- Joins two levelling rods at a palletizer's elbow, so that the wrist stays level while the arms swing.
- Datum: elbow axis and the arm's middle plane; x rearward, z up, y across. All pivots run along y.
- Elbow: shaft Ø50. Two 50 x 80 x 20 tapered bearings, outer backs at y = -166 and -216; seal 58 x 80 x 8 on the arm side. The arm's face is at y = -152, and a Ø92 collar of the shaft reaches y = -156.
- Front pivot, x = -420.2, z = 187.1: a Ø40 pin fixed in the upper rod, whose face is at y = -183. Two 40 x 62 x 15 tapered bearings, backs at y = -192 and -230; seal 50 x 62 x 7 toward the rod.
- Rear pivot, x = 217, z = 195.4: the rear rod's face is at y = -230. Its Ø40 pin reaches y = -214.5 and must be held here by an M16 screw that reaches y = -188.5.
- Caps close the outer ends of both bearing pairs, each with four M4 screws at 45° to x and z: Ø100 at the elbow, seated at y = -226, screws on Ø89; Ø82 at the front pivot, seated at y = -235, screws on Ø71. Under them, the shaft's Ø58 end washer reaches y = -225 and the front pin's Ø48 head y = -234.
- Loads: 22 kN along the rear rod, whose middle is at y = -255, and 10 kN along the front one, both reversing.
- Dusty halls; 120 a year.

The rear rod settles the section. It pulls 51 mm beside the casting's middle plane at y = -204, nearly along the bar to the hub at its worst. That bar is 32 mm thick and at least 62 deep, so bending gives 22,000 × 51 / (62 × 32² / 6) = 106 MPa, and the direct pull adds 11. Ductile iron yields at about 250.

Sand casting gives three bosses and an open frame in one piece. Both lower bars are 32 thick; the top is a 14 mm web with a 42 mm flange, around a window that saves weight. The parting lies on the middle plane, with draft both ways.

The hub and front eye have bearing seats from both sides of a shoulder, bored in line. The rear eye is solid: a Ø40 socket 14 deep, then an M16 thread. Tooling holes stand in the front bar and top web only, so the rear bar stays whole.

The model, in build123d:

```python
"""Triangle."""

import math
from functools import cache
from typing import NamedTuple
from build123d import *

def sin(degrees):
    return math.sin(math.radians(degrees))


def cos(degrees):
    return math.cos(math.radians(degrees))


def polar(radius, degrees, centre=(0, 0)):
    return centre[0] + radius * cos(degrees), centre[1] + radius * sin(degrees)


def circle_of(radius, count, start=0.0, centre=(0, 0)):
    return [polar(radius, start + 360 * k / count, centre) for k in range(count)]


REAR_OFFSET = polar(292, 42)  # of the rear rod from the lower arm
FRONT_OFFSET = polar(460, 180 - 24)  # of the upper rod from the forearm
DRAFT = 1.5
STOCK = 3  # on cast faces that are machined
LEAD_IN = 1.0
EDGE_BREAK = 0.4  # of cut edges that a hand meets
PRESS = 0.04  # the interference of a bearing's outer ring that is pressed in: N7
SPACER_LAND = 14
TOOLING_HOLE = 7  # takes the screws that hold a casting on the machine's table
PITCH = {3: 0.5, 4: 0.7, 5: 0.8, 6: 1, 8: 1.25, 10: 1.5, 12: 1.75, 16: 2, 20: 2.5, 24: 3}
UP = (0, 0, 1)
NEAR = (0, -1, 0)
FAR = (0, 1, 0)


class Ring(NamedTuple):
    bore: float
    d: float
    width: float


class Taper(NamedTuple):
    """A tapered roller bearing, with the room that its cage needs past the cone's small face."""

    bore: float
    d: float
    width: float
    shoulder: float  # da: the largest that may bear on that face
    land: float  # Da: the smallest bore behind the cup
    cage: float  # Ca: so long, the room between those two is kept free


ROD_BEARING, ROD_SEAL = Taper(40, 62, 15, 45, 56, 3), Ring(50, 62, 7)  # 32908
HUB_BEARING, HUB_SEAL = Taper(50, 80, 20, 56, 72, 4), Ring(58, 80, 8)  # 32010: 88 kN static, against 58 kN at the drives' peak with the lower arm right back
ROD_EYE_R = 45
ROD_EYE = 50
ROD_GAP = 2
REAR_ROD_Y, UPPER_ROD_Y = -255, -158
ROD_CAP_SCREWS = circle_of(35.5, 4, 45)
PIN_SOCKET, ROD_PIN_HEAD = 14, 5  # the room for a pin's two ends
TRIANGLE_Y, TRIANGLE_WEB, TRIANGLE_BAR, TRIANGLE_FLANGE = -204, 14, 32, 42
HUB_R, HUB_IN, HUB_OUT = 53, -158, -226
REAR_EYE_R = 50
HUB_CAP_SCREWS = circle_of(44.5, 4, 45)
TRIANGLE_WINDOW = [(-385, 184, 8), (170, 200, 30), (8, 30, 40)]


def side(y):
    """The plane of a side view at y: its X and Y are the robot's X and Z."""
    return Plane.XZ.offset(-y)


def level(z):
    return Plane.XY.offset(z)


def outline(points):
    """A closed wire through (u, v); a third number rounds that corner."""
    corners, edges = [], []
    for before, here, after in zip([points[-1], *points], points, [*points[1:], points[0]]):
        p = Vector(*here[:2])
        if len(here) < 3 or not here[2]:
            corners.append((p, None, p))
            continue
        a, b = (Vector(*before[:2]) - p).normalized(), (Vector(*after[:2]) - p).normalized()
        half = math.acos(a.dot(b)) / 2
        run, rise = here[2] / math.tan(half), here[2] / math.sin(half) - here[2]
        corners.append((p + a * run, p + (a + b).normalized() * rise, p + b * run))
    for (start, crown, end), following in zip(corners, [*corners[1:], corners[0]]):
        if crown is not None:
            edges.append(Edge.make_three_point_arc(start, crown, end))
        if (following[0] - end).length > 1e-6:
            edges.append(Edge.make_line(end, following[0]))
    return Wire(edges)


def sketch(points, plane=Plane.XY):
    return Face(outline(points)).moved(plane.location)


def oblong(u0, v0, u1, v1, radius=0):
    return [(u0, v0, radius), (u1, v0, radius), (u1, v1, radius), (u0, v1, radius)]


def around(centre, pattern):
    return [(centre[0] + u, centre[1] + v) for u, v in pattern]


def on_side(points, y):
    return [(x, y, z) for x, z in points]


def prism(points, plane, length, edge=0, draft=0):
    """The outline drawn out along its plane's normal (against it, if length is negative), the far edge rounded."""
    way = plane.z_dir * math.copysign(1, length)
    face = sketch(points, plane)
    with BuildPart() as part:
        extrude(face if face.normal_at().dot(way) > 0 else -face, amount=abs(length), taper=draft)
        if edge:
            fillet(part.faces().sort_by(Axis((0, 0, 0), way))[-1].edges(), edge)
    return part.part


def slab(points, near, far, parting=0, edge=0, draft=DRAFT):
    """A cast plate from y = near to far, which draws both ways from the parting."""
    with BuildPart() as part:
        join(*[prism(points, side(parting), parting - y, edge, draft) for y in (near, far)])
    return part.part


def spun(profile, at=(0, 0, 0), axis=UP):
    """The profile (radius, height) turned about an axis."""
    with BuildPart() as part:
        revolve(sketch(profile, Plane.XZ), Axis.Z)
    return part.part.moved(Plane(at, z_dir=axis).location)


def boss(centre, radius, near, far, parting=0, edge=2):
    """A cast boss along Y, with draft both ways from the parting."""
    lean = math.tan(math.radians(DRAFT))
    flank = [(radius - lean * (parting - near), near, edge), (radius, parting), (radius - lean * (far - parting), far, edge)]
    return spun([(0, near), *flank, (0, far)], (centre[0], 0, centre[1]), FAR)


def peg(d, at, along, length):
    return Solid.make_cylinder(d / 2, length, Plane(at, z_dir=along))


def join(*shapes):
    add(list(shapes))


def cut(*shapes):
    add(list(shapes), mode=Mode.SUBTRACT)


class Holes(NamedTuple):
    """Drilled holes of one kind. A tapped one has d as its thread and depth as the thread's length."""

    name: str
    mouths: list
    along: tuple
    d: float
    depth: float
    tapped: bool = False
    through: bool = False
    sink: float = 0
    reamed: bool = False
    fine: float = 0  # the pitch, if it isn't the coarse one

    @property
    def pitch(self):
        return self.fine or PITCH[self.d]

    @property
    def drill(self):
        return round(self.d - self.pitch + 0.01, 1) if self.tapped else self.d

    @property
    def drilled(self):
        """The depth at the drill's full diameter."""
        return self.depth + (3 * self.pitch if self.tapped and not self.through else 0)


class Seat(NamedTuple):
    """A milled round face or bore: its floor's middle, the way out of it, and the hole that is there before.

    kind: a "face" has no wall; a "bore" has STOCK on wall and floor; a "fit" is a bore to H7 with a lead-in;
    a "spot" is cut from the solid.
    """

    name: str
    at: tuple
    up: tuple
    d: float
    depth: float
    hole: float
    kind: str = "fit"


class Pad(NamedTuple):
    """A level milled face: two corners in X and Y, which the cutter overruns by 2, and its height."""

    name: str
    corners: tuple
    z: float
    up: tuple
    depth: float = STOCK + 1


class Rim(NamedTuple):
    """A round edge that the chamfer mill breaks: of a boss (side 1) or of a hole's mouth (side -1). The tool's tip runs beside the edge, by overrun."""

    name: str
    at: tuple
    up: tuple
    d: float
    side: int = 1
    overrun: float = 2 * EDGE_BREAK

    @property
    def tip(self):
        """Its radius and height."""
        return self.d / 2 + self.side * self.overrun, -EDGE_BREAK - self.overrun


def hole_tools(kinds):
    tools = []
    for holes in kinds:
        r, core = holes.d / 2, holes.drill / 2
        mouth = [(holes.sink / 2, -1), (holes.sink / 2, 0), (r, holes.sink / 2 - r)] if holes.sink else [(r, -1)]
        step = [(core, holes.depth), (core, holes.drilled)] if holes.drilled > holes.depth else []
        end = [(0, holes.depth)] if holes.through else [(0, holes.drilled + 0.6 * core)]
        tool = spun([(0, -1), *mouth, (r, holes.depth), *step, *end])
        tools += [tool.moved(Plane(at, z_dir=holes.along).location) for at in holes.mouths]
    return tools


def seat_tools(seats):
    tools = []
    for seat in seats:
        if isinstance(seat, Pad):
            (x0, x1), (y0, y1) = sorted(seat.corners[::2]), sorted(seat.corners[1::2])
            tools.append(prism(oblong(x0 - 2, y0 - 2, x1 + 2, y1 + 2, 10), level(seat.z), seat.up[2] * seat.depth))
            continue
        if isinstance(seat, Rim):
            (r, z), flank = seat.tip, STOCK + 1
            tools.append(spun([(r, z), (r + flank, z + flank), (r - flank, z + flank)], seat.at, seat.up))
            continue
        r, top = seat.d / 2, seat.depth
        mouth = [(r, top - LEAD_IN), (r + LEAD_IN + 0.5, top + 0.5)] if seat.kind == "fit" else [(r, top + 0.5)]
        tools.append(spun([(0, 0), (r, 0), *mouth, (0, top + 0.5)], seat.at, seat.up))
    return tools


def drill(*kinds):
    cut(*hole_tools(kinds))


def machine(*seats):
    cut(*seat_tools(seats))


def boss_face(name, centre, y, up, radius, hole):
    return Seat(name, (centre[0], y, centre[1]), up, 2 * radius + 2, STOCK, hole, "face")


def boss_rim(name, centre, y, up, radius, parting=0):
    """The edge of a boss's face; radius is the boss's at the parting."""
    return Rim(name, (centre[0], y, centre[1]), up, 2 * (radius - math.tan(math.radians(DRAFT)) * abs(y - parting)))


def side_bore(name, centre, y, up, d, depth, hole, kind="fit"):
    """A bore along Y whose mouth lies at y."""
    return Seat(name, (centre[0], y - up[1] * depth, centre[1]), up, d, depth, hole, kind)


def bearing_housing(name, centre, near, far, radius, bearing, depths, press=PRESS, parting=0):
    """Both faces of a boss and the seats of two tapered roller bearings, which stand on a shoulder between them.

    A land in that shoulder clears the cages and centres the spacer; a long shoulder has one at each end.
    """
    waist, shoulder = housing_waist(bearing), far - near - sum(depths)
    seats = []
    for y, up, depth in ((near, NEAR, depths[0]), (far, FAR, depths[1])):
        seats += [boss_face(f"{name} face", centre, y, up, radius, waist), side_bore(f"{name} bearing seat", centre, y, up, bearing.d - press, depth, waist)]
        seats.append(boss_rim(name, centre, y, up, radius, parting))
        if up == NEAR or shoulder > SPACER_LAND:
            seats.append(side_bore(f"{name} spacer land", centre, y - up[1] * depth, up, bearing.land, min(shoulder + 1, SPACER_LAND), waist, "bore"))
    return seats


def housing_waist(bearing):
    return bearing.land - 2 * STOCK


def pin_socket(name, centre, y, radius):
    """The face and bore that take a rod pin, from the near side."""
    return [boss_face(f"{name} face", centre, y, NEAR, radius, 0), side_bore(f"{name} pin seat", centre, y, NEAR, ROD_BEARING.bore, PIN_SOCKET, 0)]


def pin_thread(centre, y, depth=30, through=False):
    return Holes("rod pin screw", on_side([centre], y + PIN_SOCKET), FAR, 16, depth, tapped=True, through=through)


def cap_threads(pattern, centre, y, along=FAR):
    return Holes("cap screws", on_side(around(centre, pattern), y), along, 4, 10, tapped=True)


def tooling(mouths, along, depth):
    return Holes("tooling holes", mouths, along, TOOLING_HOLE, depth, through=True)


def core_pin(centre, d, near, far):
    return peg(d, (centre[0], near, centre[1]), FAR, far - near)


ANCHOR_Y = REAR_ROD_Y + ROD_EYE / 2 + ROD_GAP
ROD_DEPTHS = (ROD_PIN_HEAD + ROD_BEARING.width, ROD_SEAL.width + ROD_BEARING.width)
ROD_FACE = ROD_EYE / 2


def rod_housing(name, centre, y=0, parting=0):
    return bearing_housing(name, centre, y - ROD_FACE, y + ROD_FACE, ROD_EYE_R, ROD_BEARING, ROD_DEPTHS, parting=parting)


FRONT_EYE_Y = UPPER_ROD_Y - ROD_EYE - ROD_GAP
HUB_WASHER_ROOM = 10
HUB_DEPTHS = (HUB_WASHER_ROOM + HUB_BEARING.width, HUB_SEAL.width + HUB_BEARING.width)
TRIANGLE_SEATS = [
    *bearing_housing("hub", (0, 0), HUB_OUT, HUB_IN, HUB_R, HUB_BEARING, HUB_DEPTHS, parting=TRIANGLE_Y),
    *rod_housing("front eye", FRONT_OFFSET, FRONT_EYE_Y, TRIANGLE_Y),
    *pin_socket("rear eye", REAR_OFFSET, ANCHOR_Y, REAR_EYE_R),
    boss_rim("rear eye", REAR_OFFSET, ANCHOR_Y, NEAR, REAR_EYE_R, TRIANGLE_Y),
]
TRIANGLE_TOOLING = [tooling([*on_side([(-300, 133), (-110, 49)], TRIANGLE_Y - TRIANGLE_BAR / 2), (70, TRIANGLE_Y - TRIANGLE_WEB / 2, 213)], FAR, TRIANGLE_BAR)]
TRIANGLE_HOLES = [cap_threads(HUB_CAP_SCREWS, (0, 0), HUB_OUT), cap_threads(ROD_CAP_SCREWS, FRONT_OFFSET, FRONT_EYE_Y - ROD_FACE), pin_thread(REAR_OFFSET, ANCHOR_Y)]


@cache
def triangle_skin():
    (fx, fz), (rx, rz), y = FRONT_OFFSET, REAR_OFFSET, TRIANGLE_Y
    with BuildPart() as triangle:
        add(slab([(fx - 14, fz - 36), (-14, -42), (28, -34), (rx + 22, rz - 20), (rx, rz + 42), (fx, fz + 36)], y - TRIANGLE_WEB / 2, y + TRIANGLE_WEB / 2, y, 2))
        add(slab([(fx - 15, fz - 38), (-15, -44), (30, -36), (rx + 24, rz - 22), (rx - 22, rz + 22), (8, 50), (fx + 14, fz + 22)], y - TRIANGLE_BAR / 2, y + TRIANGLE_BAR / 2, y, 5))
        add(slab([(fx, fz + 31), (rx, rz + 38), (rx, rz + 49), (fx, fz + 42)], y - TRIANGLE_FLANGE / 2, y + TRIANGLE_FLANGE / 2, y, 2.5))
        cut(*[prism(TRIANGLE_WINDOW, side(y), s * 30, draft=-3) for s in (-1, 1)])
        join(
            boss((0, 0), HUB_R, HUB_OUT - STOCK, HUB_IN + STOCK, y),
            boss(FRONT_OFFSET, ROD_EYE_R, FRONT_EYE_Y - ROD_FACE - STOCK, FRONT_EYE_Y + ROD_FACE + STOCK, y),
            boss(REAR_OFFSET, REAR_EYE_R, ANCHOR_Y - STOCK, ANCHOR_Y + 58, y),
        )
    return triangle.part


def triangle_cores():
    return [core_pin((0, 0), housing_waist(HUB_BEARING), HUB_OUT - STOCK, HUB_IN + STOCK), core_pin(FRONT_OFFSET, housing_waist(ROD_BEARING), FRONT_EYE_Y - ROD_FACE - STOCK, FRONT_EYE_Y + ROD_FACE + STOCK)]


with BuildPart() as triangle:
    add(triangle_skin())
    cut(*triangle_cores())
    machine(*TRIANGLE_SEATS)
    drill(*TRIANGLE_TOOLING, *TRIANGLE_HOLES)

result = triangle.part
```
